This is the right chassis wall of a tracked mower, 200 a year, used in mud and rain; positions are (forward, up) in mm from the rear wall at ground level. It closes an electrical box from (0, 146) to (440, 525) and a track beam from (118, 62) to (1010, 142), and carries a gearbox at (208, 278) with a 70 nose and four M10 bolts at 45° on a 100 circle, 20 mm roller axles at 160, 360, 560 and 760, all 92 up, an idler axle sliding from 918 to 978 at 115, an M12 pin at (850, 345), M6 clips at (600, 277) and (760, 277), 50 square beams at (520, 294), (850, 294), (470, 117) and (860, 117), and a 70 square beam at (1005, 250). At (1135, 470) two M14 bolts, 130 apart vertically, hold the bearing of a 35 mm shaft, lowered in at 45° from above and ahead, which can press rearward with 9.5 kN.

One flat plate can hold every position to laser accuracy, so I cut it from 5 mm sheet with no bends.

The shaft bearing decides the steel. The shaft has to enter sideways, so a 40 mm slot at 45° opens the ear at its front, and the upper bolt is then carried only from behind. I therefore run the ear's rear edge down to the top rail 120 mm behind the shaft, as a buttress against the rearward push. The stress there is still an estimated 310 MPa, too much for S235, so the plate is S355.

Roller axles get 20.5 mm holes, the idler axle a slot of the same width with 60 mm of slide, and the gearbox nose a 70.5 mm hole that centres it. Three rounded windows, 80 mm high and 150 or 230 mm long, take out weight between the beams.

The part in CadQuery (millimetres):

```python
"""Right side plate."""

import cadquery as cq
from math import acos, atan2, cos, degrees, dist, pi, radians, sin, sqrt

PLATE = 5
BOX_LENGTH = 440
BOX_FLOOR = 146
BOX_TOP = 525
RAIL_TOP = 440
EAR_ROOT = 120  # the ear's rear edge meets the top rail so far behind the shaft
LIFT_BEAM_AT = (1005, 250)
WINDOWS = ((570, 205, 230), (810, 205, 150), (690, 335, 230))  # lightening windows
BEAM = (40, 80)
BEAM_Y = (118, 1010)
BEAM_Z = 102
M10_HOLE = 11
M14_HOLE = 15.5
CLIP_Y = (600, 760)
LOW_CLIP_Z = 257
CLIP_BOLT = 20
TRACK_PITCH = 72
TRACK_LINKS = 32
CARCASS = 14
LUG_HEIGHT = 18
SPROCKET = (208, 278)
TEETH = 9
PITCH_RADIUS = TEETH * TRACK_PITCH / (2 * pi)
ROLLER = 120
IDLER = 166
ROLLER_Y = (160, 360, 560, 760)
ROLLER_Z, IDLER_Z = (CARCASS + LUG_HEIGHT + d / 2 for d in (ROLLER, IDLER))
BEARING = (20, 47, 14)
AXLE_HOLE = BEARING[0] + 0.5
TRACK_SLIDE = (-40, 20)
GEARBOX_NOSE = 70
GEARBOX_BOLTS = 100
PIVOT = (1135, 470)
OVAL_BOLTS = 130
SHAFT_SLOT, SHAFT_SLOT_ANGLE = 40, 45  # the countershaft comes into the side plate from above and in front
CLUTCH_PIVOT = (850, 345)
SIDES = (-1, 1)


def polar(radius, angle, centre=(0, 0)):
    return centre[0] + radius * cos(radians(angle)), centre[1] + radius * sin(radians(angle))


def tangents(wheels):
    """For each run of a belt that goes anticlockwise round wheels (x, y, radius; negative on its back): the angle of its outward normal."""
    pairs = zip(wheels, wheels[1:] + wheels[:1])
    return [degrees(atan2(b[1] - a[1], b[0] - a[0]) - acos((a[2] - b[2]) / dist(a[:2], b[:2]))) for a, b in pairs]


def loop_length(wheels):
    normals = tangents(wheels)
    runs = [sqrt(dist(a[:2], b[:2]) ** 2 - (a[2] - b[2]) ** 2) for a, b in zip(wheels, wheels[1:] + wheels[:1])]
    return sum(runs) + sum(w[2] * radians((normals[k] - normals[k - 1]) % 360) for k, w in enumerate(wheels))


def track_wheels(idler_y):
    half = CARCASS / 2
    return [(*SPROCKET, PITCH_RADIUS), (ROLLER_Y[0], ROLLER_Z, ROLLER / 2 + half), (idler_y, IDLER_Z, IDLER / 2 + half)]


def idler_place():
    """Where the idler stands when the track is taut."""
    y = 950
    for _ in range(12):
        y += (TRACK_LINKS * TRACK_PITCH - loop_length(track_wheels(y))) / 2
    return y


IDLER_Y = idler_place()
AXLES = [(y, ROLLER_Z) for y in ROLLER_Y]
GEARBOX_HOLES = [polar(GEARBOX_BOLTS / 2, a, SPROCKET) for a in (45, 135, 225, 315)]
IDLER_SLOT, IDLER_SLIDE = IDLER_Y + sum(TRACK_SLIDE) / 2, TRACK_SLIDE[1] - TRACK_SLIDE[0]

(y, z), low, front = PIVOT, BEAM_Z - BEAM[1] / 2 - 6, LIFT_BEAM_AT[0] + 50

# (x, y) or (x, y, corner radius)
corners = [
    (0, BOX_FLOOR), (75, BOX_FLOOR, 10), (BEAM_Y[0] - 8, low, 10), (BEAM_Y[1] + 25, low, 20), (front, 235, 40), (1110, 360, 30), (y + 25, 380, 20),
    (y + 52, z, 80), (y + 22, z + 90, 20), (y - 22, z + 90, 20), (y - EAR_ROOT, RAIL_TOP, 15), (BOX_LENGTH, RAIL_TOP, 5), (BOX_LENGTH, BOX_TOP, 3), (0, BOX_TOP, 3),
]
plate = cq.Workplane("XY").polyline([c[:2] for c in corners]).close().extrude(PLATE)
for *corner, radius in (c for c in corners if len(c) == 3):
    plate = plate.edges(cq.selectors.NearestToPointSelector((*corner, PLATE / 2))).fillet(radius)

for *middle, width in WINDOWS:
    window = cq.Workplane("XY").pushPoints([tuple(middle)]).rect(width, 80).extrude(PLATE).edges("|Z").fillet(30)
    plate = plate.cut(window)

result = (
    plate
    .pushPoints([(IDLER_SLOT, IDLER_Z)]).slot2D(IDLER_SLIDE + AXLE_HOLE, AXLE_HOLE).cutBlind(PLATE)
    .pushPoints([polar(40, SHAFT_SLOT_ANGLE, PIVOT)]).slot2D(80 + SHAFT_SLOT, SHAFT_SLOT, SHAFT_SLOT_ANGLE).cutBlind(PLATE)
    .pushPoints(AXLES).circle(AXLE_HOLE / 2).cutBlind(PLATE)
    .pushPoints([SPROCKET]).circle((GEARBOX_NOSE + 0.5) / 2).cutBlind(PLATE)
    .pushPoints(GEARBOX_HOLES).circle(M10_HOLE / 2).cutBlind(PLATE)
    .pushPoints([(y, z + s * OVAL_BOLTS / 2) for s in SIDES]).circle(M14_HOLE / 2).cutBlind(PLATE)
    .pushPoints([(clip, LOW_CLIP_Z + CLIP_BOLT) for clip in CLIP_Y]).circle(6.6 / 2).cutBlind(PLATE)
    .pushPoints([CLUTCH_PIVOT]).circle(12.5 / 2).cutBlind(PLATE)
)
```
